A racing drone's video antenna needs a seat at the tail that stays put in a crash.

Datum: midway between two rear posts, 8 mm below the top plate; x aft, z up.
- Posts: 5 mm across, at y = ±17, running from z = -12 to 8. The top 2 mm belong to another part.
- That part's tray hangs between the posts: 22.9 mm wide, from x = -4 to 12.9, underside at z = 2. A rib 15 mm wide hangs to z = -0.2 between x = 2 and 7.
- The top plate ends at x = 17.5.
- SMA socket: 1/4-36 thread, 11 mm long, with an 8 mm hexagon. It points aft and 25 degrees up, and must not turn when the antenna is tightened.
- Loads: 20 N down at the socket; 20 N aft at the tip of a 60 mm antenna.
- Pushed on by hand, with no loose fasteners.
- 300 a year.

Without fasteners the mount must hold by its own spring, so it is printed in PA12. Two sleeves 6 mm high are reamed to 4.9 mm for the 5 mm posts. A 2.5 mm slot runs from each bore into its leg and leaves two leaves 1.35 mm thick. They flex as the sleeve goes on. The estimated grip is 21 to 34 N for the pair, close enough to the 20 N load to need a test.

The legs run inward at 39 degrees and pass 0.5 mm under the tray. There they are 7.5 mm deep, because both loads bend them downward. The worse is 20 N aft at the antenna's tip, 30.6 mm above the middle of the leaves' depth: 20 N x 30.6 mm on four leaves gives about 12 MPa before twist. Below the sleeves their heels bear on the posts.

The legs meet at a ring with a 2.5 mm wall, its rear face centred at x = 19.5, behind the top plate. The wall leaves 8.5 mm of thread for nut and antenna. An 8.4 mm pocket keys the hexagon.

The part in CadQuery (millimetres):

```python
"""Antenna mount. Two sprung sleeves on the rear standoffs; deep legs pass under the transmitter to a ring for the antenna socket."""

import math
import cadquery as cq

POST_X, POST_Y = 22.5, 17
POST_D = 5
SLEEVE_BORE, SLEEVE_LEAD_IN = POST_D - 0.1, 0.4  # reamed 0.1 tight
REAR_SLEEVE_D, REAR_SLEEVE_H = 8.2, 6
LEG_ANGLE, LEG_W, LEG_H, LEG_DROP = 39, 5.2, 7.5, 6  # the legs' heels bear on the standoffs below the sleeves
LEG_SLOT_L, LEG_SLOT_W = 15, 2.5  # splits each leg into two leaves that spring its sleeve as a soft one springs
SMA_SEAT, ANTENNA_RISE = (19.5, 3), 25  # the middle of the ring's rear face; the antenna's nut lies clear behind the tail
SMA_RING_D, SMA_RING_T = 10, 2.5
SMA_D, SMA_FLANGE_AF, SMA_ROOM = 6.7, 8.4, 10  # SMA bulkhead, 1/4-36 x 11 long, its 8 mm hexagon keyed between the legs
MOUNT_BLEND_R, MOUNT_GAP = 1, 0.5
TRANSMITTER, TRANSMITTER_PLAY = (14, 20), 0.5  # 14 x 20 x 3 video transmitter
CRADLE_FRONT = 18.5  # the tray's front edge, measured from the frame's centre as POST_X is
CRADLE_H = 6
CRADLE_WALL = 1.2
CRADLE_L, CRADLE_W = (size + TRANSMITTER_PLAY + 2 * CRADLE_WALL for size in TRANSMITTER)
CRADLE_X = CRADLE_FRONT + CRADLE_L / 2 - POST_X

rise = math.radians(ANTENNA_RISE)
seat = cq.Plane(
    origin=(SMA_SEAT[0], 0, SMA_SEAT[1]),
    xDir=(0, 1, 0),
    normal=(math.cos(rise), 0, math.sin(rise)),
)

# one sleeve at the origin, its leg along x
leg = (
    cq.Workplane("XY", origin=(0, 0, -LEG_DROP))
    .circle(REAR_SLEEVE_D / 2)
    .extrude(LEG_DROP + REAR_SLEEVE_H)
    .moveTo(POST_Y, 0)
    .rect(2 * POST_Y, LEG_W)
    .extrude(LEG_DROP + REAR_SLEEVE_H)
    .edges("|Z")
    .filter(lambda e: e.Center().x < REAR_SLEEVE_D / 2)
    .fillet(MOUNT_BLEND_R)
)
heel = (
    cq.Workplane("XZ")
    .polyline([(-REAR_SLEEVE_D, 0), (-REAR_SLEEVE_D, -LEG_DROP), (LEG_DROP, -LEG_DROP), (0, 0)])
    .close()
    .extrude(REAR_SLEEVE_D, both=True)
)
slot = (
    cq.Workplane("XY")
    .center(LEG_SLOT_L / 2, 0)
    .slot2D(LEG_SLOT_L + LEG_SLOT_W, LEG_SLOT_W)
    .extrude(LEG_DROP + REAR_SLEEVE_H, both=True)
)
bore_r = SLEEVE_BORE / 2 + 0.1
leg = (
    leg.cut(heel)
    .faces(">Z")
    .workplane()
    .hole(SLEEVE_BORE)
    .edges(
        cq.selectors.BoxSelector(
            (-bore_r, -bore_r, -LEG_DROP), (bore_r, bore_r, REAR_SLEEVE_H + 0.1), boundingbox=True
        )
    )
    .filter(lambda e: e.geomType() != "LINE")
    .chamfer(SLEEVE_LEAD_IN)
    .cut(slot)
    .rotate((0, 0, 0), (0, 0, 1), -LEG_ANGLE)
    .translate((0, POST_Y, 0))
)

cradle_room = (
    cq.Workplane("YZ")
    .center(0, LEG_H - LEG_DROP + CRADLE_H / 2)
    .rect(CRADLE_W + 2 * MOUNT_GAP, CRADLE_H)
    .extrude(CRADLE_X + CRADLE_L / 2 + MOUNT_GAP)
    .edges("|X")
    .fillet(MOUNT_BLEND_R)
)
# the leg ends at the middle plane and at the seat
leg_room = cq.Workplane(seat).center(POST_Y, 0).rect(2 * POST_Y, 2 * POST_Y).extrude(-2 * POST_Y)
mount = leg.cut(cradle_room).intersect(leg_room).mirror("XZ", union=True)

ring = cq.Workplane(seat).circle(SMA_RING_D / 2).extrude(-SMA_RING_T)
flange_x = SMA_FLANGE_AF / 2
flange_r = flange_x / math.cos(math.radians(30))
flange_room = (
    cq.Workplane(seat)
    .workplane(offset=-SMA_RING_T)
    .polyline(
        [
            (-flange_x, SMA_RING_D),
            (-flange_x, -flange_r / 2),
            (0, -flange_r),
            (flange_x, -flange_r / 2),
            (flange_x, SMA_RING_D),
        ]
    )
    .close()
    .extrude(-SMA_ROOM)
)
socket = cq.Workplane(seat).circle(SMA_D / 2).extrude(-SMA_RING_T)

result = mount.union(ring).cut(flange_room).cut(socket)
```
